What closes the back of the truck's battery and electronics bay? A removable cover, please: it comes off for every battery change, and the power electronics behind it must shed their heat.

x is from the truck's middle, y rearward from the front of the mast's outer posts, z up from 1 mm above the foot plates, which bound it below. The hood begins just over z 662.

The side plates' outer faces are at x ±398 and end at y 380. Each has three M6 threads at y 368, z 37, 327 and 617. The top plate inside reaches to y 502, with 97 mm corner radii. The isolator's handle sits in a round dish 72 mm across at x 210, z 578, and must be reached with the cover on; its rim comes to y 504.5. The frame is welded, so holes may be off by half a millimetre.

It carries nothing. Dry indoor use, 200 a year.

One sheet wraps the whole back, so there are no corner joints and only six screws to undo. DC01 forms easily, and 1.5 mm is light to lift off yet stiff once both corners are rolled.

The inside follows the bay: x ±398, y 503 and 98 mm corner radii, 1 mm outside the top plate all round. The flanks run forward to y 355, so they lap the side plates by 25 mm and the screws sit in that lap. Their holes are 7.6 mm for M6, a millimetre more than usual, to take up the welded frame's error.

A 76 mm hole leaves 2 mm round the isolator's dish. With 1.5 mm of sheet the outside comes to y 504.5, flush with its rim.

For the heat there are three columns of eight slots, each 120 x 7 mm, from z 380 to 520: about 19,900 mm2 in all. Many narrow slots keep fingers out and the sheet stiff. Everything is cut flat by laser before the corners are rolled.

CAD program (CadQuery, mm):

```python
"""Rear cover."""

import cadquery as cq

CLEAR = {3: 3.4, 4: 4.5, 5: 5.5, 6: 6.6, 8: 9, 10: 11, 12: 13.5}
BODY_X = 398
BODY_BACK = 503
BODY_TOP = 875
CORNER_R = 98
DECK_T = 12
FOOT_PLATE_Z = 200
COVER_T, COVER_Y, COVER_SCREW_Y, COVER_SCREW_Z = 1.5, 355, 368, (250, 540, 830)
COVER_Z = FOOT_PLATE_Z + DECK_T + 1
VENT_X, VENT_Z, VENT_PITCH, VENT_COUNT = (-160, 0, 160), 380, 20, 8
PANEL_UNITS = {"fuse": (-130, 747, 80, 60, 55), "traction": (0, 752, 170, 140, 55), "module": (130, 786, 70, 90, 55), "isolator": (210, 786, 70, 90, 55),
               "logic fuse": (281, 766, 26, 44, 30), "contactor": (347, 786, 60, 90, 55), "branches": (240, 678, 130, 60, 55),
               "steering": (185, 556, 110, 120, 55)}
HANDLE_Z, HANDLE_DISH_D = 5, 72  # the isolator's handle, over its middle


def rear_wrap(start, thickness, x, y, radius, height):
    """Sheet that wraps round the rear corners; x, y and radius are of its inside."""
    outside, inside = [
        cq.Workplane("XY", origin=(0, start, 0))
        .box(2 * (x + t), y + t - start, height, centered=(True, False, False))
        .edges("|Z and >Y")
        .fillet(radius + t)
        for t in (thickness, 0)
    ]
    return outside.cut(inside)


cover = rear_wrap(COVER_Y, COVER_T, BODY_X, BODY_BACK, CORNER_R, BODY_TOP - COVER_Z)

screw_holes = (
    cq.Workplane("YZ")
    .pushPoints([(COVER_SCREW_Y, z - COVER_Z) for z in COVER_SCREW_Z])
    .circle((CLEAR[6] + 1) / 2)
    .extrude(2 * BODY_X, both=True)
)

x, z, *_ = PANEL_UNITS["isolator"]
back = cq.Workplane("XZ", origin=(0, BODY_BACK, 0))
handle_hole = (
    back.center(x, z + HANDLE_Z - COVER_Z)
    .circle((HANDLE_DISH_D + 4) / 2)
    .extrude(10, both=True)
)

vents = (
    cq.Workplane("XZ", origin=(0, BODY_BACK, 0))
    .pushPoints([(x, VENT_Z + k * VENT_PITCH) for x in VENT_X for k in range(VENT_COUNT)])
    .slot2D(120, 7)
    .extrude(10, both=True)
)

result = cover.cut(screw_holes).cut(handle_hole).cut(vents)
```
